- Sits between a shoulder servo's horn and the arm's yoke, and guides the arm's cable round the joint.
- Datum: horn axis, z = 0 on the horn's face, z outward.
- Horn: 22 across, four M2 threads on a 16 circle; a centring pilot, 7.9 in diameter, stands 1.4 proud.
- A thrust ring, 30 x 22.4, surrounds the horn just under z = 0 and takes tilt from this part.
- Yoke: flat web 1.52 thick and 23 high, 8 mm centre hole, countersunk for the four screws.
- Chest wall at z = -1. The cable, 2.8 in diameter, lies in one loose turn between chest and yoke. With the arm hanging, its end is tied to this part below the yoke's edge, with a tie 2.5 x 0.8.
- Travel ±150 degrees.
- Loads: 0.34 N m of tilt with the arm held out; 1.5 N m drive stall.
- Quantity: 60 a year.

The cable needs more than 2.8 mm between chest and yoke. A disc 2.5 mm thick opens the gap to 3.5 mm, so the coil has 0.7 mm to move in. I make it no thicker, since every millimetre carries the arm further out.

It is 30 mm across, to cover the whole thrust ring: 0.34 N m of tilt becomes 23 N at the rim. Printed ABS at half infill is enough, because the four screws clamp the disc between horn and yoke. Even unclamped, 1.5 N m at 8 mm radius is 47 N a screw, or 9 MPa on 2.5 mm of plastic. It prints on the face that rides on the ring.

An 8.1 mm recess fits over the pilot, and a 7.8 mm spigot on the other side centres the yoke.

Below the yoke's edge a keel stands 2.8 mm high. The tie loops round its 1.6 mm bar and runs in a groove in the disc, out of the yoke's way.

The model, in OpenSCAD:

```openscad
// Shoulder spool. Between the shoulder's horn and its yoke; it rides on the thrust ring.
// The arm's lead coils round it and is tied to its keel, under the yoke's edge.

$fn = 96;

SHEET = 1.52;  // 5052-H32
PLAY = 0.3;  // round a printed or laser-cut seat
M2_CLEAR = 2.4;
ARM_LOOM = 2.8;
TIE_WIDE = 2.5;
TIE_T = 0.8;
HORN_CIRCLE = 16;
PILOT_D = 8;
YOKE_R = 11.5;
RING_D = 30;
CUP_D = 7.9;
SPOOL_T = 2.5;  // the spool opens the gap between chest and shoulder to 3.5, for the arm's lead
KEEL_BAR = 1.6;

seat = CUP_D + 0.2;
spigot = PILOT_D - 0.2;
rim = RING_D / 2;
top = SPOOL_T + SHEET;
keel_y = -YOKE_R - PLAY;  // the keel's inner face
slot_w = TIE_WIDE + 2 * PLAY;
slot_z = SPOOL_T - TIE_T - 0.4;
eps = 0.01;

module rect(u0, u1, v0, v1) {
    translate([u0, v0]) square([u1 - u0, v1 - v0]);
}

// Revolves corners [diameter, z] about z.
module turned(profile) {
    rotate_extrude() polygon([for (c = profile) [c[0] / 2, c[1]]]);
}

module body() {
    turned([
        [0, 1.7], [seat, 1.7], [seat, 0.4], [seat + 0.8, 0],
        [RING_D, 0], [RING_D, SPOOL_T], [spigot, SPOOL_T],
        [spigot, top - 0.5], [spigot - 0.8, top - 0.1], [0, top - 0.1]
    ]);
}

// Two posts on the rim, joined by a bar that the tie goes round.
module keel() {
    translate([0, 0, SPOOL_T - eps])
        linear_extrude(ARM_LOOM + eps)
            difference() {
                intersection() {
                    circle(d = RING_D);
                    rect(-8, 8, -rim - eps, keel_y);
                }
                rect(-slot_w / 2, slot_w / 2, KEEL_BAR - rim, keel_y + eps);
            }
}

module tie_slot() {
    // under the bar, out through the rim
    translate([0, 0, slot_z])
        linear_extrude(SPOOL_T - slot_z)
            rect(-slot_w / 2, slot_w / 2, -rim - eps, keel_y);
    // up behind the bar
    translate([0, 0, slot_z])
        linear_extrude(SPOOL_T - slot_z + eps)
            rect(-slot_w / 2, slot_w / 2, KEEL_BAR - rim, keel_y);
}

module horn_holes() {
    for (a = [45, 135, 225, 315])
        rotate([0, 0, a])
            translate([HORN_CIRCLE / 2, 0, -eps])
                cylinder(d = M2_CLEAR, h = SPOOL_T + 2 * eps);
}

difference() {
    union() {
        body();
        keel();
    }
    tie_slot();
    horn_holes();
}
```
